A slide rail's front end is pushed against a rack post from behind, and this part must then hold it there by itself until a thumb frees it, with 30 N at most. x is from the post's rear face, plus ahead; z is outward from the rail's back.

- Post: up to 3 mm thick, its edge at z 3.5.
- Pivot: 4 mm, at x -25, z 8.5, in two ears 16.4 mm apart inside.
- Casting: body 40.8 mm wide; its face, 44.2 mm wide and 2.5 mm thick, pushes back with 125 N when the server is shoved home. Lugs with their front at x -15, z 2 to 6, limit the opening.
- Bracket web, z 0 to 2: only 29 mm wide from the front to x -9.5; open 11 mm wide from the front to x -25, and 16.4 mm wide from x -19 to -35.
- Spring leg: along z 5.2 back to x -37, pressing inward with up to 190 N·mm.
- The server's ear closes at x 7.5. Height limit 44.45 mm.

100,000 a year.

One pressing of 1.5 mm S355, zinc plated, does all of it. A cross bar ahead of the post joins two hooks, and a 10.2 mm wide tongue runs back through the bracket's slot to a fork on the pivot. The bar ends at x 7.4, just behind the closing ear.

The hooks stand at x 3.3, clear of a 3 mm post, and reach more than 3 mm past its edge. Their fronts are ramped, so the post itself swings them aside. All of the hook lies inward of the pivot, so a pull on it turns the latch further shut.

Beside the casting, each end also carries a round cheek, 0.2 mm behind the face. The shove of 125 N first takes up the pivot's 0.1 mm of play; as the tongue gives, the face meets these cheeks, and they pass the rest straight to the hooks. Their heels meet the lugs at 11 degrees, with the hooks clear of the post.

The tail bends 45 degrees outward to rest on the spring leg. A thumb on the bar, 29 mm from the pivot, needs 190 / 29 = 6.5 N. Over the hooks it measures 44.3 mm.

CAD program (CadQuery, mm):

```python
"""Front latch. A cross bar with a hook and a cheek at each end. Its tongue runs back over the seat, which is the casting, to the pivot.

z points inward here, opposite to the brief's z; x is the same.
"""

from math import cos, radians, sin, tan
import cadquery as cq

BRACKET_T = 2
FRONT_LATCH_T = 1.5
TIGHT_R = 0.8
NOTCH = 1.5
COLUMNS, OPENING, CHASSIS_W, THICKNESS = 465.1, 450, 424, 9.5
PIN_Z = THICKNESS - (COLUMNS - CHASSIS_W) / 2
POST_Z = PIN_Z + (COLUMNS - OPENING) / 2
BRACKET_Z = -BRACKET_T
FRONT_PLATE = (9.5, 29)
SEAT_W = 40.8
FACE_T = 2.5
DRAFT = 1
PIVOT_X = -25
PIVOT_Z = -8.5
PIVOT_D = 4
EAR_R = 4
LUG_X = -15


def lean(z):
    """How far the draft moves a wall of the seat at that height."""
    return (BRACKET_Z - z) * tan(radians(DRAFT))


COIL_D = 5.5
COIL_WIRE = 1.2
TAIL_Z = PIVOT_Z + (COIL_D + COIL_WIRE) / 2
LATCH_W, HOOK_X, SWING, LOBE_Z, HEEL_Z, HEEL_R = 41.3, 3.3, 11, -17, -4.7, 1.5
HOOK_Z, FRONT_BAR, CHEEK_ROOT, FORK_Y, FRONT_TAIL, TAIL_SLOPE = POST_Z - 3.5, (1, 7.4), -7.2, 7.8, -32.5, 45


def outline(corners):
    """Closed outline; a corner is (u, v) or (u, v, radius)."""
    shape = cq.Sketch().polygon([c[:2] for c in [*corners, corners[0]]])
    for u, v, radius in [c for c in corners if len(c) == 3]:
        shape = shape.vertices(cq.selectors.NearestToPointSelector((u, v, 0))).fillet(radius).reset()
    return shape


def lobe(root_z):
    """Round cheek beside the seat. A blow passes into it from the seat's face; open, its heel meets the seat's lug."""
    turn, front = radians(SWING), -FACE_T - lean(PIVOT_Z) - 0.2
    heel = PIVOT_X - HEEL_R + (LUG_X + HEEL_R - PIVOT_X + (HEEL_Z - HEEL_R - PIVOT_Z) * sin(turn)) / cos(turn)
    r = (front - heel) / 2 - 0.5
    return [(CHEEK_ROOT, root_z), (CHEEK_ROOT, HEEL_Z, 0.8), (heel, HEEL_Z, HEEL_R), (heel, LOBE_Z, r),
            (front - 1, LOBE_Z, r), (front, PIVOT_Z), (front, root_z)]


t, r = FRONT_LATCH_T, TIGHT_R * FRONT_LATCH_T
z, fold, edge, neck = BRACKET_Z + t / 2, BRACKET_Z - r, LATCH_W / 2 - r, FORK_Y - t - r
slope = radians(TAIL_SLOPE)
back, side, rise = PIVOT_X - EAR_R - NOTCH, FRONT_PLATE[1] / 2 + 0.4, z - TAIL_Z - t / 2 * cos(slope)
hook = [(HOOK_X, fold), (HOOK_X, HOOK_Z - 0.9, 0.8), (FRONT_BAR[1], POST_Z - 0.2, 1), (FRONT_BAR[1], fold)]
fork = [(PIVOT_X - EAR_R, fold), *[(PIVOT_X + x, PIVOT_Z - EAR_R, EAR_R - 0.1) for x in (-EAR_R, EAR_R)], (PIVOT_X + EAR_R, fold)]

# Section of the tail: the sheet bends down at FRONT_TAIL and ends square to its slope
miter, end_x, end_z = t / 2 * tan(slope / 2), FRONT_TAIL - rise / tan(slope), z - rise
dx, dz = t / 2 * sin(slope), t / 2 * cos(slope)
tail = [(back, z + t / 2), (FRONT_TAIL - miter, z + t / 2, r + t), (end_x - dx, end_z + dz),
        (end_x + dx, end_z - dz), (FRONT_TAIL + miter, z - t / 2, r), (back, z - t / 2)]

latch = (
    cq.Workplane("XY", origin=(0, 0, BRACKET_Z))
    .placeSketch(outline([(FRONT_BAR[1], 0), (FRONT_BAR[1], edge), (CHEEK_ROOT, edge), (CHEEK_ROOT, side, 1), (FRONT_BAR[0], side, 1),
                          (FRONT_BAR[0], neck, 0.8), (back, neck), (back, 0)]))
    .extrude(t)
)
for y, corners in ((edge, hook), (edge, lobe(fold)), (neck, fork)):
    flange = cq.Workplane("XZ", origin=(0, y + r + t, 0)).placeSketch(outline(corners)).extrude(t)
    x0, x1 = corners[0][0], corners[-1][0]
    bend = (
        cq.Workplane("XZ", origin=(0, y, fold))
        .moveTo((x0 + x1) / 2, r + t / 2)
        .rect(x1 - x0, t)
        .revolve(90, (0, 0), (-1, 0))
    )
    latch = latch.union(bend).union(flange)
latch = latch.mirror("XZ", union=True)

latch = latch.union(cq.Workplane("XZ", origin=(0, FORK_Y, 0)).placeSketch(outline(tail)).extrude(2 * FORK_Y))
latch = latch.cut(
    cq.Workplane("XZ", origin=(PIVOT_X, SEAT_W / 2, PIVOT_Z)).circle(PIVOT_D / 2 + 0.1).extrude(SEAT_W)
)

result = latch
```
